A wearer in gloves presses this rocker to free a sliding leg rod. Four go into each load frame, so 1,200 a year. Take the pivot as datum: a 4 mm pin across a recess 29.6 mm wide, whose floor lies 3 mm under the axis and whose rim lies 6 mm over it. The recess ends 15.3 mm behind the pivot and is open in front, where the housing ends at 37 mm. Round its rear end the rim is dished for the thumb, 27 mm across and 4 mm deep.

A latch pin with a head 8 mm across and 7 mm high stands 26 mm ahead of the pivot. It hangs by a 3.8 mm eye on a 3 mm cross pin and must rise at least 5 mm to leave the rod. A coil spring 6 mm across stands in a cup 4 mm deep in the floor and pushes outward 9 mm behind the pivot, with about 11 N at rest and 17 N when pressed. Mud and rain get in, and the user should find the lever at a glance.

Lift comes from the ratio of the arms. With the cross pin 26.4 mm ahead of the pivot, a tilt of 12° raises that pin 5.5 mm and, less the play in the eye, the latch pin about 5.3 mm. The underside behind the pivot is sloped by that same 12°, so the tail lands flat on the recess's floor and ends the stroke. In front the underside is flat and rests on the floor when latched.

The lever is 29 mm wide and 50 mm long, filling the recess so that a gloved thumb finds the tail. Pressing near its end takes about 17 × 9 / 11 = 14 N. It stands 0.5 mm above the rim.

Loads are small, so 6061 is enough; it mills well and takes a bright orange anodising. From below, an 11 mm bore makes room for the latch pin's head, a 6.8 mm bore seats the spring, and a wide pocket takes out weight, all under a 1.5 mm roof. The cross pin's hole is blind, so the pin can leave on one side only.

The model, in build123d:

```python
"""Latch lever."""

from functools import cache
from math import atan2, copysign, cos, radians, tan
from build123d import *

LEVER_W = 29
LEVER_NOSE = 37
LEVER_TAIL = 13
LEVER_UNDER = 3
LEVER_OVER = 6.5
LEVER_LIFT = 12
LEVER_PIVOT_D = 4
LATCH_Z = -11
LATCH_CROSS = (26.4, 0.8)
LATCH_CROSS_DEPTH = 22.5
LATCH_SPRING = dict(wire=0.7, outer=6, active_coils=5, free_length=16, fitted_length=12)
LATCH_SPRING_AT = 9
LEVER_POCKET = (11, 5)
LEVER_HOLLOW = (12.7, 4, 20)
TOP, SIDE, REAR = Plane.XY, Plane.YZ, Plane.XZ  # outlines in (x, y), (y, z) and (x, z); they grow along +z, +x and -y
CUT = Mode.SUBTRACT


def outline(corners, inset=0.0):
    """A face through corners (u, v) or (u, v, radius), moved in by inset."""
    points = [Vector(*c[:2]) for c in corners]
    if sum(a.cross(b).Z for a, b in zip(points, points[1:] + points[:1])) < 0:
        return outline(corners[::-1], inset)
    marks = []
    for k, (p, corner) in enumerate(zip(points, corners)):
        a, b = (p - points[k - 1]).normalized(), (points[(k + 1) % len(points)] - p).normalized()
        turn = atan2(a.cross(b).Z, a.dot(b))
        inward = Vector(-a.Y - b.Y, a.X + b.X).normalized()
        p = p + inward * (inset / cos(turn / 2))
        r = corner[2] - copysign(1, turn) * inset if len(corner) > 2 and corner[2] and abs(turn) > 1e-6 else 0
        back = r * tan(abs(turn) / 2)
        marks.append((p - a * back, p + inward * copysign(r / cos(turn / 2) - r, turn), p + b * back))
    edges = []
    for (start, middle, end), following in zip(marks, marks[1:] + marks[:1]):
        if (end - start).length > 1e-6:
            edges.append(Edge.make_three_point_arc(start, middle, end))
        if (following[0] - end).length > 1e-6:
            edges.append(Edge.make_line(end, following[0]))
    return Face(Wire(edges))


def box(u0, u1, v0, v1, r=0):
    return [(u0, v0, r), (u1, v0, r), (u1, v1, r), (u0, v1, r)]


def tapering(corners, plane, start, end, draft):
    return Solid.make_loft([plane.offset(at) * outline(corners, abs(at - start) * tan(radians(draft))).outer_wire() for at in (start, end)], ruled=True)


def pad(corners, plane, start, end, draft=0.0, mode=Mode.ADD):
    """Extrudes an outline from start to end along the plane's normal; with draft it narrows on the way."""
    if draft:
        add(tapering(corners, plane, start, end, draft), mode=mode)
    else:
        extrude(plane.offset(start) * outline(corners), abs(end - start), dir=plane.z_dir * copysign(1, end - start), mode=mode)


def spin(profile, plane=TOP, at=(0, 0), mode=Mode.ADD):
    """Revolves a profile of (radius, height) about the plane's normal through at, which may be a list of places."""
    solid = Solid.revolve(REAR * outline(profile), 360, Axis.Z)
    add([plane * Pos(place) * solid for place in (at if isinstance(at, list) else [at])], mode=mode)


def hole(plane, at, d, start, end, lead=0.0, draft=0.0, point=False):
    """A hole with a lead-in chamfer at start; a blind drilled one ends in the drill's point."""
    way, r = copysign(1, end - start), d / 2
    mouth = [(r + lead, start), (r, start + way * lead)] if lead else [(r, start)]
    spin([(0, start), *mouth, (r - abs(end - start) * tan(radians(draft)), end), (0, end + way * r * tan(radians(20)) * point)], plane, at, CUT)


LEVER_Z = LATCH_Z - 26


@cache
def make_latch_lever():
    heel = -LEVER_UNDER * tan(radians(LEVER_LIFT / 2))
    side = [(heel, -LEVER_UNDER, LEVER_UNDER), (LEVER_NOSE, -LEVER_UNDER, 0.5), (LEVER_NOSE, LEVER_OVER, 4), (-LEVER_TAIL, LEVER_OVER, 1.5), (-LEVER_TAIL, -LEVER_UNDER + (LEVER_TAIL + heel) * tan(radians(LEVER_LIFT)), 0.5)]
    with BuildPart() as p:
        pad(side, SIDE, -LEVER_W / 2, LEVER_W / 2)
        hole(SIDE, (0, 0), LEVER_PIVOT_D + 0.1, LEVER_W / 2, -LEVER_W / 2)
        hole(SIDE, LATCH_CROSS, 3, LEVER_W / 2, LEVER_W / 2 - LATCH_CROSS_DEPTH, point=True)
        hole(TOP, (0, LATCH_Z - LEVER_Z), LEVER_POCKET[0], -LEVER_UNDER, LEVER_POCKET[1])
        pad(box(-LEVER_HOLLOW[0], LEVER_HOLLOW[0], *LEVER_HOLLOW[1:], 3.3), TOP, -LEVER_UNDER, LEVER_POCKET[1], mode=CUT)
        hole(TOP, (0, -LATCH_SPRING_AT), LATCH_SPRING["outer"] + 0.8, -LEVER_UNDER, LEVER_POCKET[1])
    return p.part


result = make_latch_lever()
```
